- Leads four wires out of a battery cartridge and turns them 90° to the left, close to its front. Two are 5.5 mm thick, two 3.2. Their ends are already fitted, so they can't be threaded through a closed hole.
- Datum, mm: y 0 on the outer face of a 1.21 thick steel plate, inward positive; x, z from the middle of the leads; left is -x.
- Plate's hole: x -9.5 to 7.7, z ±7.7; corner radii 0.8 left, 6 right.
- Behind the plate there is room from x -14 to 11 and z ±12.
- A separate wedge comes in from behind. It fills the hole's left 2 mm and presses the leads to the right, with its crest at x -2.
- A door shuts 38.8 in front of the plate.
- A 100 N tug on the leads must not pull it out. Flame-retardant, insulating. 30,000 a year.

Wires with finished ends have to be laid in from the side, so the elbow's whole left side is open. That also makes it easy to mould: in two halves, parted along the axis of its shank, with the core forming the channel and no undercut.

The shank fits the keyed hole with 0.1 mm of play, so it can't turn. A lip of 1.8 mm on its right hooks behind the plate. The elbow goes in shifted left by that much; afterwards the wedge fills the space and locks it. On the way in, sharp left edges on the shank would foul the hole's 0.8 mm corners by 0.06 mm, so both have a 0.5 mm chamfer, which clears the corners by 0.1 mm.

The channel has a radius of 5.9 mm, with two ribs that reduce it to 5.4. With the wedge at x -2 this leaves 67.4 mm², of which the leads fill 63.6, so they are squeezed against the ribs.

Outside, a flange of 12.75 mm radius covers the hole, except where the channel opens to the left. The domed hood has 2.3 mm walls and ends 20 mm from the plate. PA6 V0 is tough and flame-retardant.

CAD program (CadQuery, mm):

```python
"""Elbow. Its flange lies on y = 0; its whole -x side is open, so that the leads are laid in."""

import math

import cadquery as cq

T = 1.21  # thickness of the steel plate, 18 gauge
ELBOW_RINGS = [(7.7, 0), (12.75, -0.2), (12.6, -1.4), (10.8, -2.6), (10.5, -6), (9, -6.4)]  # radius, y
HOOD_R, HOOD_WALL, HOOD_Y, MOUTH_X = 9, 2.3, -11, -5.5
LUG, LUG_Z = (4, 7), 13.2
BUSH_X, BUSH_W, BUSH_R, BUSH_L, BUSH_PLAY, BUSH_LIP = (-9.5, 7.7), 15.4, (0.8, 6), 6.5, 0.1, 1.8
BUSH_CHAMFER = 0.5  # clears the hole's left corners on the way in
CHANNEL_R, GRIP_R, GRIP_Y, GRIP_W = 5.9, 5.4, (4.2, -1.8), 1.2
JAW_BACK = 2
JAW_TAIL = 10


def across(y, x=0, z=0):
    """Sketched in (x, z), extruded toward the front."""
    return cq.Workplane("XZ", origin=(x, y, z))


def bush_section(play):
    """The plate's hole, which keeps the elbow from turning."""
    return (
        cq.Sketch()
        .push([(sum(BUSH_X) / 2, 0)])
        .rect(BUSH_X[1] - BUSH_X[0] - 2 * play, BUSH_W - 2 * play)
        .reset()
        .vertices("<X")
        .fillet(BUSH_R[0])
        .reset()
        .vertices(">X")
        .fillet(BUSH_R[1])
        .reset()
    )


def knuckle(radius, *wall, reach, taper):
    """Round about y along a wall of (radius, y) and closed by a dome; its -x half is drawn out straight."""
    side = [(y, r) for r, y in wall] + [(HOOD_Y, radius)]
    tip = (HOOD_Y - radius, 0)
    diagonal = radius * math.sqrt(0.5)
    dome = (
        cq.Workplane("YZ")
        .polyline([tip, (wall[0][1], 0), *side])
        .threePointArc((HOOD_Y - diagonal, diagonal), tip)
        .wire()
        .revolve(180, (0, 0, 0), (1, 0, 0))
    )
    section = (
        cq.Workplane("YZ")
        .polyline([(y, -r) for y, r in reversed(side)] + side)
        .threePointArc(tip, (HOOD_Y, -radius))
        .wire()
    )
    if taper > 0:
        return dome.union(section.extrude(-reach, taper=taper))
    # A widening section is lofted, which keeps its corners sharp
    near = section.val()
    far = near.offset2D(-reach * math.tan(math.radians(taper)), "intersection")[0]
    far = far.moved(cq.Location(cq.Vector(-reach, 0, 0)))
    return dome.union(cq.Workplane(obj=cq.Solid.makeLoft([near, far])))


def elbow_channel():
    wide, (inner, outer) = HOOD_R - HOOD_WALL, GRIP_Y
    ribs = [(CHANNEL_R, inner + GRIP_W), (GRIP_R, inner + GRIP_W / 2), (GRIP_R, inner - GRIP_W / 2), (CHANNEL_R, inner - GRIP_W),
            (CHANNEL_R, outer + GRIP_W), (GRIP_R, outer + GRIP_W / 2), (GRIP_R, outer - GRIP_W / 2), (wide, outer - 2 * GRIP_W)]
    return knuckle(wide, (CHANNEL_R, JAW_TAIL), *ribs, reach=14, taper=-0.6)


elbow = (
    cq.Workplane("XY")
    .polyline([(0, 0), *ELBOW_RINGS, (0, ELBOW_RINGS[-1][1])])
    .close()
    .revolve(360, (0, 0, 0), (0, 1, 0))
)
elbow = elbow.union(knuckle(HOOD_R, (HOOD_R, -1), reach=-MOUTH_X, taper=1))

lug_height = LUG_Z - HOOD_R + 1
elbow = elbow.union(across(-0.2, z=LUG_Z - lug_height / 2).rect(LUG[0], lug_height).extrude(LUG[1]))

# Shank, with a lip that hooks behind the plate
shank = across(BUSH_L).placeSketch(bush_section(BUSH_PLAY)).extrude(BUSH_L - ELBOW_RINGS[1][1])
lip = across(BUSH_L, x=BUSH_LIP).placeSketch(bush_section(BUSH_PLAY)).extrude(BUSH_L - T - BUSH_PLAY)
shank = (
    shank.union(lip)
    .copyWorkplane(cq.Workplane("YZ", origin=(BUSH_X[0] + JAW_BACK + BUSH_PLAY, 0, 0)))
    .split(keepTop=True)
    .faces("<X")
    .edges("|Y")
    .chamfer(BUSH_CHAMFER)
)

result = elbow.union(shank).cut(elbow_channel())
```
